The objective turret of a microscope must click into three positions, and this spring does the clicking. A pupil turns the disc by hand, thousands of times.
- Datum O is on the tube's axis; x points backwards, z up.
- Mounting: a 19 mm cylinder about the tube's axis, with M1.6 threaded holes at z = 4.9, 34 degrees either side of +x.
- Below and outside each hole, the hood over the disc stands out past this cylinder. It comes within 2.3 mm of the screw's axis.
- The disc's rim, 39.4 mm in diameter, passes x = 8.6, z = -4.0. There it faces backwards and 14 degrees down.
- Its three notches are round-bottomed grooves 1.5 mm wide and 0.7 mm deep, running across the rim.
- Hold the disc without play, with about 2 N in the notch. A firm turn must lift it out.
- A sleeve comes down to z = 9.9 when the tube is raised.
- Yearly need: 20,000.

Play is the enemy here, since it shifts the image. The nose is therefore a cone with 45 degree flanks, 0.8 mm across its end and 0.75 mm high. It wedges on the groove's two edges before it reaches the bottom, leaving 0.4 mm between tongue and rim.

The leaf is 0.3 mm stainless steel 420. It is embossed, blanked and bent while soft, then hardened, so that the pip can be formed and still resist wear.

Two ears bend round the neck to the screws at ±34 degrees. Two screws that far apart keep the leaf from turning, which one in the middle would not. Past its bend each ear narrows from 5.4 to 4 mm high, with a round end of 2 mm radius about the screw; that clears the hood by 0.3 mm. At the full 5.4 mm the ears would not lie flat: low on their outer sides they would run about 0.2 mm into the hood, which would lever the tongue outwards and take away preload.

The 3.5 mm tongue hangs down between them and bends in by 34 degrees to meet the rim. Slits of 0.6 mm on both sides run up between the ears and make it 3.6 mm longer, hence softer. It is formed 0.6 mm too far in; that preload should give the 2 N, to be confirmed on samples. The top stays at z = 7.6, clear of the sleeve.

The model, in FreeCAD:

```python
"""Detent leaf. Two ears hug the neck; a pip on the tongue drops into the disc's notches."""

from math import cos, radians, sin, tan
import FreeCAD as App
import Part
from FreeCAD import Vector

LEAN = 14
TURRET_E = 10.4
DISC_D = 39.4
NOTCH_D = 1.5
NECK_D = 19
LEAF_T, LEAF_Z, LEAF_H, LEAF_ANGLE, LEAF_W, LEAF_R, NOSE_D, NOSE_H, NOSE_Z = 0.3, 4.9, 5.4, 34, 3.5, 0.8, 0.8, 0.75, -1.8
EAR_H = 4  # past the bends the ears are narrower than LEAF_H, to clear the hood
LEAF_SLIT, LEAF_ROOT, LEAF_BEND, LEAF_PRESS = 0.6, 0.6, 34, 0.6  # two slits lengthen the tongue; it is drawn free, and presses into a notch with 2 N


def polar(r, angle, centre):
    return centre + Vector(r * cos(radians(angle)), r * sin(radians(angle)), 0)


def strip(length, angle, end, width):
    """A bent strip, its width centred on the XY plane: straight along y from the neck's face, a bend towards the axis, straight again."""
    centre = Vector(LEAF_X - LEAF_R, length, 0)
    inner, outer = LEAF_R, LEAF_R + LEAF_T
    a = Vector(LEAF_X, 0, 0)
    b = Vector(LEAF_X, length, 0)
    c = polar(inner, angle, centre)
    d = polar(end, angle + 90, c)
    f = polar(outer, angle, centre)
    e = polar(end, angle + 90, f)
    g = Vector(LEAF_X + LEAF_T, length, 0)
    h = Vector(LEAF_X + LEAF_T, 0, 0)
    section = Part.Wire([
        Part.makeLine(a, b),
        Part.Arc(b, polar(inner, angle / 2, centre), c).toShape(),
        Part.makeLine(c, d),
        Part.makeLine(d, e),
        Part.makeLine(e, f),
        Part.Arc(f, polar(outer, angle / 2, centre), g).toShape(),
        Part.makeLine(g, h),
        Part.makeLine(h, a),
    ])
    return Part.Face(section).extrude(Vector(0, 0, width)).translated(Vector(0, 0, -width / 2))


DISC_AT = App.Placement(Vector(0, 0, 0), App.Rotation(Vector(0, 1, 0), LEAN)) * App.Placement(Vector(-TURRET_E, 0, 0), App.Rotation())  # the middle of the disc's upper face, from datum O
LEAF_X, LEAF_HOLE = NECK_D / 2, 1.8
LEAF_FLAT = (LEAF_X - LEAF_R) * tan(radians(LEAF_ANGLE / 2))  # from the middle, and from each screw, to the ear's bend
LEAF_GAP = NOSE_H - (NOTCH_D - NOSE_D) / 2  # between tongue and rim when the pip sits in a notch
NOSE_AT = DISC_AT.multVec(Vector(DISC_D / 2 + LEAF_GAP - LEAF_PRESS, 0, NOSE_Z))
NOSE_WAY = Vector(-cos(radians(LEAF_BEND)), 0, sin(radians(LEAF_BEND)))
LEAF_KNEE = (LEAF_X - NOSE_AT.x - LEAF_R * (1 - cos(radians(LEAF_BEND)))) / sin(radians(LEAF_BEND))  # from the nose to the tongue's bend
LEAF_SHANK = LEAF_Z - NOSE_AT.z - LEAF_KNEE * cos(radians(LEAF_BEND)) - LEAF_R * sin(radians(LEAF_BEND))

# the ears
O, X, Z = Vector(0, 0, 0), Vector(1, 0, 0), Vector(0, 0, 1)
screw_at = Vector(LEAF_X, 0, LEAF_Z)  # before the turn by LEAF_ANGLE
above = Part.makeBox(LEAF_T, LEAF_FLAT, LEAF_H, Vector(LEAF_X, -LEAF_FLAT, LEAF_Z + EAR_H / 2))
below = Part.makeBox(LEAF_T, LEAF_FLAT, LEAF_H, Vector(LEAF_X, -LEAF_FLAT, LEAF_Z - EAR_H / 2 - LEAF_H))
ear_end = Part.makeCylinder(EAR_H / 2, LEAF_T, screw_at, X)
hole = Part.makeCylinder(LEAF_HOLE / 2, LEAF_T, screw_at, X)

ear = strip(LEAF_FLAT, LEAF_ANGLE, LEAF_FLAT, LEAF_H).translated(Vector(0, 0, LEAF_Z))
ear = ear.cut(above.rotated(O, Z, LEAF_ANGLE)).cut(below.rotated(O, Z, LEAF_ANGLE))
ear = ear.fuse(ear_end.rotated(O, Z, LEAF_ANGLE))
ear = ear.cut(hole.rotated(O, Z, LEAF_ANGLE))
leaf = ear.fuse(ear.mirror(O, Vector(0, 1, 0))).removeSplitter()

# the slits
slit_top = LEAF_Z + LEAF_ROOT
for y in (-(LEAF_W + LEAF_SLIT) / 2, (LEAF_W + LEAF_SLIT) / 2):
    slit = Part.makeBox(LEAF_T, LEAF_SLIT, LEAF_H, Vector(LEAF_X, y - LEAF_SLIT / 2, slit_top - LEAF_H))
    slit = slit.fuse(Part.makeCylinder(LEAF_SLIT / 2, LEAF_T, Vector(LEAF_X + LEAF_T, y, slit_top), Vector(-1, 0, 0)))
    leaf = leaf.cut(slit)

# the tongue, drawn downwards
tongue = strip(LEAF_SHANK, LEAF_BEND, LEAF_KNEE, LEAF_W).rotated(O, X, -90).translated(Vector(0, 0, LEAF_Z))
leaf = leaf.fuse(tongue).removeSplitter()

# its round end and the hollow pip
nose_place = App.Placement(NOSE_AT, App.Rotation(Vector(0, 1, 0), Vector(), NOSE_WAY, "ZXY"))
nose = Part.makeCylinder(LEAF_W / 2, LEAF_T, Vector(0, 0, -LEAF_T))
nose.Placement = nose_place.multiply(nose.Placement)
pip = Part.makeCone(NOSE_D / 2 + NOSE_H, NOSE_D / 2, NOSE_H)
pip.Placement = nose_place
leaf = leaf.fuse(nose).fuse(pip).cut(pip.translated(NOSE_WAY * -LEAF_T))

result = leaf.removeSplitter()
Part.show(result)
```
